Background: in a prosthetic hand, the near segment of the little finger and of the thumb holds its own motor, whose worm climbs round a fixed gear segment and bends the digit by up to 102 degrees. Datum: the knuckle pin, y to the digit's back, z to its tip.
- Knuckle pin 3 mm, fixed in a block, the carrier, with a slot 7.6 mm wide. The fixed gear segment on it is 4.8 mm wide and 13 mm in diameter.
- Worm axis at y = 9. Its two bearing rings are 7.98 mm in diameter, with outer faces at z = ±5.3. An M8.5 x 0.5 cap closes the near end.
- Gearmotor 9.96 mm in diameter, 26 mm long, face at z = 8, with a threaded nose M5.5 x 0.5, 2.6 mm long. Two leads must get out.
- Middle joint: a 2.5 mm pivot at y = 7.5, z = 38.5, in a fork 11.9 mm wide.
- Two 1.7 mm rods link the carrier to the fork. They pass the segment's flanks on the palm side of the worm axis, with 9.4 mm clear between them.
- In the little finger, a fixed pad 3 mm from the pin is the stop at 102 degrees. In the thumb, a fixed 2 mm pin is the stop at 60 degrees. The open digit stops on the carrier's seat at y = 4.05, under the worm.
- Peak torque 0.84 N m. 400 a year.

Motor, worm and knuckle must share one alignment, so this is a single piece of 7075, milled and reamed, then hard anodised, because its lugs turn directly on the steel pin.

The fork allows 11.9 mm, so the tube is 11.8 mm across, and a 10 mm bore leaves a 0.9 mm wall. A bulkhead 2.7 mm thick takes the motor's threaded nose. On its other side an 8 mm bore holds both bearing rings in line, with the cap's thread at its mouth.

A keel 7.4 mm wide joins the tube to the knuckle. A 5 mm slot for the gear segment splits it into two lugs, each 1.2 mm thick. The worm's push is 0.84 N m / 5.7 mm = 147 N. The teeth's 25 degree flanks also part worm and gear with 147 N x tan 25° = 69 N, which makes 163 N together. Each lug carries half. The pin's lead-in takes 0.3 mm from one lug, so that one presses on the pin with 82 N / (3 mm x 0.9 mm), about 30 MPa. The lugs' heels are cut at 12 degrees, so that they lie flat on the stop at 102 degrees.

The leads run in a channel under the motor and leave by a window in one flank.

CAD program (FreeCAD, mm):

```python
"""Short first segment."""

import math
import FreeCAD as App
import Part
from FreeCAD import Vector

FINE_PITCH = 0.5
LEAD_IN = 0.3
SHORT = 38.5
KNUCKLE_RANGE = 102
PIN_D = 3
PIN_RUN = 3.03
MODULE = 0.6
TEETH = 19
WORM_D = 6.6
PITCH_R = MODULE * TEETH / 2
CENTRES = PITCH_R + WORM_D / 2
WORM_L = 7.4
GUIDE_L = 1.6
CAP_THREAD = 8.5
MOTOR_BORE = 10
NOSE_THREAD = 5.5
TUBE_D, KEEL_W, KEEL_Y, FLANK_R = 11.8, 7.4, 1.4, 5.8
LUG_R, HEEL_SLOPE, HEEL_L, KEEL_Z, KEEL_BLEND = 3, KNUCKLE_RANGE - 90, 5.8, 12, 14  # in a fist the lugs' heels lie flat on the carrier's stops
TAIL_Z, TAIL_R, GUIDE_SEAT_Z, MOTOR_FACE_Z, WORM_ROOM_D = -8.5, 2.2, WORM_L / 2 + GUIDE_L, 8, 8
HOUSING_W, HOUSING_D, HOUSING_Y, HOUSING_Z = 9.2, 9.8, 4.1, 7.1
CHANNEL_D, CHANNEL_Y, LEAD_WINDOW = 6, 5.5, (2.45, 4.15, 8.3, 15.3)  # the leads' way under the motor, and out through the +x flank: y from, y to, z from, z to
SLOT_W, SLOT_STEPS, SMALL_R = 5, ((2, 7.5), (HOUSING_Y, 7.2), (5.2, 6), (6.1, 5)), 1.25  # slot for the toothed segment: floor y, and z of its ends
PIVOT_Y, PIVOT_D, TUBE_OVER = 7.5, 2.5, 3.2
TUBE_SEAMS, TUBE_SEAM = (11.6, 7), (0.6, 0.2)  # from the knuckle pin and from the middle pivot; wide, deep
KEEL_FLAT, VENT = (4, 21.5, 3.5), (1, 3.3, 9)  # a flat along each flank: to y, from z, at x; the motor's vent in it: d, y, from the middle pivot
WICK_HOLE, WICK_AT = (1, 1.9), (5.6, 7.2, 13.6)  # in each flank; the gearmotor's locking compound is wicked in here: d, mouth; x, y, z
RIB_GROOVE_X, RIB_GROOVE = 1.7, (1.2, 0.4)  # two grooves leave three ribs on the palm side of the middle joint: wide, deep


def rounded(corners):
    """Lines and arcs through corners (point, radius)."""
    spans = []
    for k, (p, r) in enumerate(corners):
        if not r:
            spans.append((p, None, p))
            continue
        a = (corners[k - 1][0] - p).normalize()
        b = (corners[(k + 1) % len(corners)][0] - p).normalize()
        half = a.getAngle(b) / 2
        spans.append((p + a * (r / math.tan(half)), p + (a + b).normalize() * (r / math.sin(half) - r), p + b * (r / math.tan(half))))
    edges = []
    for k, (start, middle, end) in enumerate(spans):
        if middle is not None:
            edges.append(Part.Arc(start, middle, end).toShape())
        following = spans[(k + 1) % len(spans)][0]
        if (following - end).Length > 1e-5:
            edges.append(Part.makeLine(end, following))
    return Part.Wire(edges)


def outline(corners):
    """A face with the corners (a, b) or (a, b, radius)."""
    return Part.Face(rounded([(Vector(c[0], c[1], 0), c[2] if len(c) > 2 else 0) for c in corners]))


def window(a0, a1, b0, b1, r=0):
    return outline([(a0, b0, r), (a1, b0, r), (a1, b1, r), (a0, b1, r)])


def along_x(face, x0, x1):
    """Extrudes a face drawn in (y, z)."""
    face.Placement = App.Placement(Vector(x0, 0, 0), App.Rotation(Vector(1, 1, 1), 120))
    return face.extrude(Vector(x1 - x0, 0, 0))


def along_y(face, y0, y1):
    """Extrudes a face drawn in (x, z)."""
    face.Placement = App.Placement(Vector(0, y0, 0), App.Rotation(Vector(1, 0, 0), 90))
    return face.extrude(Vector(0, y1 - y0, 0))


def along_z(face, z0, z1):
    face.Placement = App.Placement(Vector(0, 0, z0), App.Rotation())
    return face.extrude(Vector(0, 0, z1 - z0))


def hole(at, way, d, depth, sunk=0):
    """A flat-bottomed or through hole from a point, with a 90 degree mouth of diameter sunk."""
    shape = Part.makeCylinder(d / 2, depth, Vector(*at), Vector(*way))
    if sunk:
        shape = shape.fuse(Part.makeCone(sunk / 2, d / 2, (sunk - d) / 2, Vector(*at), Vector(*way)))
    return shape


def turn(point, angle):
    """A point (y, z) of a digit, bent toward the palm."""
    c, s = math.cos(math.radians(angle)), math.sin(math.radians(angle))
    return point[0] * c - point[1] * s, point[0] * s + point[1] * c


FAR = 100


def tube_seams(length):
    """The lower edges of the two rings round a finger's tube."""
    return [TUBE_SEAMS[0], length - TUBE_SEAMS[1]]


def rib_grooves(face_y, start):
    wide, deep = RIB_GROOVE
    return [along_y(window(x - wide / 2, x + wide / 2, start, FAR, wide / 2), -FAR, face_y + deep)
            for x in (RIB_GROOVE_X, -RIB_GROOVE_X)]


def tube_section(heel, back):
    """The round tube and its keel, blended with FLANK_R."""
    reach = TUBE_D / 2 + FLANK_R
    x = KEEL_W / 2 + FLANK_R
    centre = Vector(x, CENTRES - math.sqrt(reach ** 2 - x ** 2), 0)
    low = centre - Vector(FLANK_R, 0, 0)
    to_tube = (Vector(0, CENTRES, 0) - centre).normalize()
    high = centre + to_tube * FLANK_R
    middle = centre + (to_tube + Vector(-1, 0, 0)).normalize() * FLANK_R
    foot = Vector(KEEL_W / 2, heel, 0)

    def other(p):
        return Vector(-p.x, p.y, p.z)

    return Part.Face(Part.Wire([
        Part.makeLine(other(foot), foot),
        Part.makeLine(foot, low),
        Part.Arc(low, middle, high).toShape(),
        Part.Arc(high, Vector(0, back, 0), other(high)).toShape(),
        Part.Arc(other(high), other(middle), other(low)).toShape(),
        Part.makeLine(other(low), other(foot)),
    ]))


length = SHORT
end = length + TUBE_OVER
heel = -LUG_R * math.tan(math.radians(90 + HEEL_SLOPE) / 2)
back = CENTRES + TUBE_D / 2

tube = along_z(tube_section(heel, back), TAIL_Z, end)
side = [(back + 0.3, TAIL_Z, TAIL_R), (back + 0.3, end), (KEEL_Y, end), (KEEL_Y, KEEL_Z, KEEL_BLEND), turn((-LUG_R, HEEL_L), -HEEL_SLOPE),
        (heel, -LUG_R, LUG_R), (HOUSING_Y, -LUG_R, SMALL_R), (HOUSING_Y, TAIL_Z)]
tube = tube.common(along_x(outline(side), -TUBE_D, TUBE_D))
for s in (1, -1):  # the flats run out in the cutter's radius
    tube = tube.cut(along_x(window(-FAR, KEEL_FLAT[0], KEEL_FLAT[1], FAR, SMALL_R), s * KEEL_FLAT[2], s * TUBE_D))
for z in tube_seams(length):
    corner = Vector(-FAR / 2, -FAR / 2, z)
    girth = tube.common(Part.makePlane(FAR, FAR, corner)).Faces[0]
    core = girth.makeOffset2D(-TUBE_SEAM[1]).extrude(Vector(0, 0, TUBE_SEAM[0]))
    tube = tube.cut(Part.makeBox(FAR, FAR, TUBE_SEAM[0], corner).cut(core))
housing = Part.makeCylinder(HOUSING_D / 2, FAR + HOUSING_Z, Vector(0, CENTRES, -FAR))
for s in (1, -1):  # room for the rods and for the carrier's cheeks
    tube = tube.cut(along_z(window(s * HOUSING_W / 2, s * TUBE_D, -FAR, FAR), -FAR, HOUSING_Z).cut(housing))
    tube = tube.cut(along_x(window(-FAR, HOUSING_Y, -FAR, LEAD_WINDOW[3], SMALL_R), s * KEEL_W / 2, s * TUBE_D))

cuts = [
    hole((0, CENTRES, end), (0, 0, -1), MOTOR_BORE, end - MOTOR_FACE_Z, MOTOR_BORE + 2 * LEAD_IN),  # 10 H7 seat of the gearmotor
    hole((0, CHANNEL_Y, end), (0, 0, -1), CHANNEL_D, end - MOTOR_FACE_Z),
    hole((0, CENTRES, TAIL_Z), (0, 0, 1), WORM_ROOM_D, GUIDE_SEAT_Z - TAIL_Z),
    hole((0, CENTRES, TAIL_Z), (0, 0, 1), CAP_THREAD, -GUIDE_SEAT_Z - TAIL_Z + FINE_PITCH),
    hole((0, CENTRES, TAIL_Z), (0, 0, 1), NOSE_THREAD, MOTOR_FACE_Z - TAIL_Z),
]
for floor, top in SLOT_STEPS:
    cuts.append(along_y(window(-SLOT_W / 2, SLOT_W / 2, -top, top, SMALL_R), -FAR, floor))
cuts.append(hole((KEEL_W / 2, 0, 0), (-1, 0, 0), PIN_RUN, KEEL_W, PIN_D + 2 * LEAD_IN))
cuts.append(hole((-TUBE_D, PIVOT_Y, length), (1, 0, 0), PIVOT_D, 2 * TUBE_D))
for s in (1, -1):
    cuts.append(hole((s * (WICK_AT[0] + 1), *WICK_AT[1:]), (-s, 0, 0), WICK_HOLE[0], 3, WICK_HOLE[1] + 2))
cuts.append(hole((-TUBE_D, VENT[1], length - VENT[2]), (1, 0, 0), VENT[0], 2 * TUBE_D))
cuts.append(along_x(window(*LEAD_WINDOW, (LEAD_WINDOW[1] - LEAD_WINDOW[0]) / 2), 0, TUBE_D))
cuts += rib_grooves(KEEL_Y, length - TUBE_SEAMS[1] + 2 * TUBE_SEAM[0])
for shape in cuts:
    tube = tube.cut(shape)

result = tube.removeSplitter()
Part.show(result)
```
